The closing spring of a circuit breaker stands on this cross-piece between two steel frame plates, 4 mm thick and 82 mm apart, and presses it down with up to 0.96 kN. The spring measures 43 mm outside with 5 mm wire; on its axis, midway between the plates, stands a guide tube with a 20.04 mm spigot, which the part must hold upright against a tilting moment of 5 N m. The plates' rear edges lie 21.5 mm behind that axis, the plates are put on from the sides after the spring is in place and can be pierced to suit, and 20,000 pieces a year are wanted.

Since the plates arrive last and from the sides, the bridge can simply plug into them. It is a flat bar with a tenon at each end; the spring's push keeps it seated, so it needs no screws.

The body is 82 x 42 mm, wide enough for the 43 mm spring but for 0.5 mm at each side. The tenons are only 24 mm wide. At the full 42 mm, their slots would leave less than 0.5 mm of plate at the rear edge; now more than 9 mm remains. They stand 1 mm proud of the plates outside.

At 8 mm thickness, 0.48 kN at each end bends the middle with at most 0.48 x 43 = 21 N m. Beside the 20 mm hole, 22 mm of width is left, and the stress is 88 MPa, so S235 will do. The same thickness gives the tube's spigot 8 mm of press fit.

The part is blanked in one outline; the hole is reamed for the press fit, and zinc protects the steel.

CAD program (build123d, mm):

```python
"""Spring bridge."""

from build123d import *

PLATE_X, PLATE_T = 41, 4
PLATE_OUT = PLATE_X + PLATE_T
TUBE_SPIGOT = 20
BRIDGE_T = 8
BRIDGE_TENON = 24
BRIDGE_W = 42


def level(z=0, way=1):
    return Plane(origin=(0, 0, z), x_dir=(1, 0, 0), z_dir=(0, 0, way))


def rects(plane, *spans, r=0):
    """Rectangles, each (from, to, from, to)."""
    with BuildSketch(plane) as sketch:
        for u0, u1, v0, v1 in spans:
            with Locations(((u0 + u1) / 2, sum(plane.y_dir) * (v0 + v1) / 2)):
                if r:
                    RectangleRounded(abs(u1 - u0), abs(v1 - v0), r)
                else:
                    Rectangle(abs(u1 - u0), abs(v1 - v0))
    return sketch.sketch


def discs(plane, d, *centres):
    with BuildSketch(plane) as sketch:
        with Locations(*[(u, sum(plane.y_dir) * v) for u, v in centres or [(0, 0)]]):
            Circle(d / 2)
    return sketch.sketch


def about(u, v, wide, high):
    return (u - wide / 2, u + wide / 2, v - high / 2, v + high / 2)


with BuildPart() as bridge:
    extrude(rects(level(), about(0, 0, 2 * PLATE_X, BRIDGE_W), about(0, 0, 2 * PLATE_OUT + 2, BRIDGE_TENON), r=2), BRIDGE_T)
    extrude(discs(level(), TUBE_SPIGOT), BRIDGE_T, mode=Mode.SUBTRACT)

result = bridge.part
```
